- Insulates the coil side in one stator slot from the iron.
- Datum: motor axis and the slot's centre line.
- Slot: 3.17 mm wide at radius 22, flanks opening at 15° in all, round bottom of 2.6 mm radius reaching radius 32.5. The stack is 60 mm long, with sharp stamped edges at both ends.
- Contents: 43 enamelled wires of 0.63 mm, and a separate closure across the slot's mouth with legs that lie inside the liner.
- Voltage about 380 V peak; winding up to 155 °C; varnished in place.
- End turns begin to fan out 3.5 mm beyond each end of the stack.
- 36,000 a year.

The liner must insulate without taking the copper's room, so it is thin sheet: PET laminate, 0.25 mm thick. A strip about 24 by 66 mm is cut on a steel-rule die and folded hot into a U.

The U follows the flanks and the round bottom with 0.02 mm of play, so the wires can press it flat against the iron. It stays open towards the bore, where the wires come in and the separate closure takes over.

At 66 mm it stands 3 mm out of the stack at each end. That cuff keeps the wires off the stamped edges and lengthens the path from copper to iron. It ends just before the wires fan out.

The part in CadQuery (millimetres):

```python
"""Slot liner."""

import math
import cadquery as cq

LAMINATIONS = 120
LAMINATION_T = 0.5
STACK_L = LAMINATIONS * LAMINATION_T
SLOTS = 24
SLOT_PITCH = 360 / SLOTS
TOOTH_W = 2.6
SLOT_TOP = 22
SLOT_BOTTOM = 32.5
LINER_T, LINER_CUFF, SLOT_PLAY = 0.25, 3, 0.02
SLOT_SIN, SLOT_COS = math.sin(math.radians(SLOT_PITCH / 2)), math.cos(math.radians(SLOT_PITCH / 2))
SLOT_CENTRE = (SLOT_BOTTOM + TOOTH_W / 2) / (1 + SLOT_SIN)  # of the round bottom
SLOT_R = SLOT_BOTTOM - SLOT_CENTRE
LINER_R = SLOT_R - SLOT_PLAY  # outside of the liner
LINER_L = STACK_L + 2 * LINER_CUFF


def pear(top, centre, radius):
    """A slot's shape along X: flanks parallel to the teeth, from a flat top to a round bottom."""
    touch = (centre - radius * SLOT_SIN, radius * SLOT_COS)
    half = touch[1] - (touch[0] - top) * SLOT_SIN / SLOT_COS
    return (
        cq.Workplane("XY")
        .moveTo(*touch)
        .lineTo(top, half)
        .lineTo(top, -half)
        .lineTo(touch[0], -touch[1])
        .threePointArc((centre + radius, 0), touch)
        .close()
    )


liner = (
    pear(SLOT_TOP + SLOT_PLAY, SLOT_CENTRE, LINER_R)
    .extrude(-LINER_L)
    .cut(pear(SLOT_TOP, SLOT_CENTRE, LINER_R - LINER_T).extrude(-LINER_L))
)

result = liner
```
